Hold a small FPV camera steady in the nose of a quadcopter, and let the pilot set its tilt by hand.

- Camera: 19 mm wide, body about 19 mm square, one M2 screw into each side.
- Tilt axis 28 mm above the floor at x = -199 mm; range 0 to 40 degrees.
- Floor: flat plate, with M3 screws coming up from below at x = -190, y = ±5 mm. They project about 3.5 mm and are undone now and then.
- Side walls stand 52 mm apart, centred on y = 0, and the ceiling is 49 mm above the floor. Each wall has a window beside the tilt axis, wide enough for a screwdriver.
- Four rotors shake the structure, and that must not blur the picture.
- 1,000 a year.

(x runs toward the tail from the centre of the electronics stack.)

Vibration rules out a soft material, so the cradle is PETG. At this volume and size it is printed, standing on its foot, which needs no tool.

It is a foot with two ears. The ears are 2.5 mm thick and 19.4 mm apart, which gives the camera 0.4 mm of play before its screws draw the ears in. They taper from the 16 mm long foot to a 9 mm boss round a 2.2 mm hole on the tilt axis.

The axis lies 23.5 mm above the foot's upper face. A 19 mm square body sweeps a radius of 13.4 mm, so it turns freely.

The foot is 4.5 mm high and has two 4 mm holes for heat-set brass inserts, 4 mm long, because the screws are undone now and then. One weakness follows from printing upright: a sideways blow bends the ears across their layers.

CAD program (build123d, mm):

```python
"""Camera cradle. Two ears that take a 19 mm camera between them, on a foot with two inserts."""

from build123d import *

PAST = 40  # how far a cutting body runs past a piece
M2_CLEAR = 2.2
INSERT = (4, 4)  # heat-set M3: across, long
CAMERA_GAP = 19.4  # camera face: 19 mm micro camera, M2 side screws
CRADLE_X, CRADLE_FOOT, CRADLE_WALL = (-198, -182), 4.5, 2.5
CRADLE_SCREWS = [(-190, 5), (-190, -5)]
PIVOT, PIVOT_BOSS = (-199, 28), 9  # a driver reaches the camera's screws through the windows in the side walls

front, back = CRADLE_X
with BuildPart() as part:
    with BuildSketch(Plane.XZ):
        with BuildLine():
            Polyline((front, CRADLE_FOOT), (front, 0), (back, 0), (back, CRADLE_FOOT))
            CenterArc(PIVOT, PIVOT_BOSS / 2, 0, 200)
        make_hull()
        with Locations(PIVOT):
            Circle(M2_CLEAR / 2, mode=Mode.SUBTRACT)
    extrude(amount=CAMERA_GAP / 2 + CRADLE_WALL, both=True)
    with Locations((PIVOT[0], 0, CRADLE_FOOT)):
        Box(PAST, CAMERA_GAP, PAST, align=(Align.CENTER, Align.CENTER, Align.MIN), mode=Mode.SUBTRACT)
    with Locations(*CRADLE_SCREWS):
        Hole(INSERT[0] / 2)

result = part.part
```
